The flat mesh apron of an exhaust fan's inlet guard needs a stiff edge that bears on the fan's flange, inside a wall opening 1,490 mm square; 2,000 a year, in damp air with ammonia. The fan's moulded mouth starts as a 1,471 mm square at the flange face. On the diagonals its wall slopes inward, from 1,040 mm off the axis at that face to 934 mm at 16 mm depth. A 10 mm supply cord leaves the fan at one corner, and the guard must come off without unwiring it, yet leave no gap for a hand.

The frame has to land on a narrow ledge between mouth and wall. I bend a loop of 6 mm steel wire on a 1,476 mm square. It is 1,482 mm over the outside, which leaves 4 mm a side in the opening, and nearly all of the wire's width lies on the flange.

The cord needs a way out that isn't a hole in the guard, so the corners are cut off by 150 mm. There the mouth's wall has already sloped up under the frame. The gap between wire and wall is about 15 mm: enough for the 10 mm cord, too little for a hand. All four corners are cut, so the frame fits any way round.

The bends have a 15 mm radius. The ends meet in the middle of a side, where a butt weld is easy to reach. S355 wire welds well, and the guard is zinc coated afterwards.

CAD program (CadQuery, mm):

```python
"""Guard frame."""

import cadquery as cq

GUARD_FRAME, FRAME_CUT = 738, 150  # the corners are cut off, and the supply cord passes outside one
GUARD_ROD = 6
GUARD_BEND = 15


def loop_path(half, cut):
    """A square, butt welded in the middle of a side; its corners are cut off."""
    c = half - cut
    points = [
        (0.1, -half, 0),
        (c, -half, 0),
        (half, -c, 0),
        (half, c, 0),
        (c, half, 0),
        (-c, half, 0),
        (-half, c, 0),
        (-half, -c, 0),
        (-c, -half, 0),
        (-0.1, -half, 0),
    ]
    return cq.Wire.makePolygon(points).fillet(GUARD_BEND)


def guard_frame_path():
    return loop_path(GUARD_FRAME, FRAME_CUT)


path = guard_frame_path()
d = GUARD_ROD

result = cq.Workplane("YZ", origin=(0.1, -GUARD_FRAME, 0)).circle(d / 2).sweep(path)
```
